This part is the sprung front undercarriage of a 15.1 kg drone that lands vertically. It carries both front feet; a rigid tail sole is the third point of contact.

Datum: centre of the seat on its top face.
- Seat: a flat saddle reaching 20 mm to each side and 30 mm fore and aft. The bow may rock on the saddle's side edges.
- Four M4 screws from below, at 18 mm to each side and 9 mm fore and aft.
- Ground is 102.3 mm below the seat. A rubber foot goes on each end and puts the middle of that end 5.9 mm above ground.
- Feet at least 250 mm apart, for stability.
- Touchdown on both feet at 1.2 m/s, with the rotors still carrying the weight: 10.9 J, all taken here, with no lasting bend. The belly may sink 50 mm.
- Turf, gravel and concrete, dry weather.
- 120 a year.

The bow has to be a spring, so strength matters more than stiffness. I cut it from 4 mm 7075-T6 plate and bend it cold. The inside radius is 40 mm, ten thicknesses, because this temper cracks in tight bends.

The legs turn down 58 degrees and end 138 mm from the centre. Each foot then has a stiffness of about 21 N/mm. The 10.9 J needs 23 mm of travel and 480 N a foot.

Width follows the bending moment. Across the screw holes the bow is 60 mm wide, 51 mm net, and sees a nominal 415 MPa. It narrows to 38 mm at 52 mm out, where the stress is about 410 MPa, and the legs taper to 20 mm at the feet. The material yields near 500 MPa. 6061-T6, at about 270 MPa, would stay bent.

The part in build123d (millimetres):

```python
"""Gear bow."""

from build123d import *

GEAR_T = 4
GEAR_W = 38
GEAR_TIP_W = 20
GEAR_FLAT = 56
GEAR_R = 40
GEAR_ANGLE = 58
GEAR_LEG = 88
GEAR_SCREWS, GEAR_SEAT, GEAR_WAIST = (36, 18), (54, 60), 52  # the bow is wider where it is drilled


def grid(pitches, x=0.0, y=0.0):
    return [(x + i * pitches[0] / 2, y + j * pitches[1] / 2) for i in (-1, 1) for j in (-1, 1)]


GEAR_TIP = Pos(GEAR_FLAT, 0, -GEAR_T - GEAR_R) * Rot(0, GEAR_ANGLE, 0) * Pos(GEAR_LEG, 0, GEAR_R + GEAR_T / 2)
GEAR_CHEEK = [(0, -GEAR_SEAT[1] / 2), (GEAR_SEAT[0] / 2, -GEAR_SEAT[1] / 2), (GEAR_WAIST, -GEAR_W / 2)]

with BuildPart() as bow:
    Box(GEAR_FLAT, GEAR_W, GEAR_T, align=(Align.MIN, Align.CENTER, Align.MAX))
    revolve(bow.faces().sort_by(Axis.X)[-1], Axis((GEAR_FLAT, 0, -GEAR_T - GEAR_R), (0, 1, 0)), GEAR_ANGLE)
    with BuildSketch():
        Polygon(*GEAR_CHEEK, *((x, -y) for x, y in GEAR_CHEEK[::-1]), align=None)
    extrude(amount=-GEAR_T)
    with BuildSketch(Plane(GEAR_TIP)):
        Polygon((-GEAR_LEG, -GEAR_W / 2), (0, -GEAR_TIP_W / 2), (0, GEAR_TIP_W / 2), (-GEAR_LEG, GEAR_W / 2), align=None)
    extrude(amount=GEAR_T / 2, both=True)
    mirror(about=Plane.YZ)
    with Locations(*grid(GEAR_SCREWS)):
        Hole(2.25)

result = bow.part
```
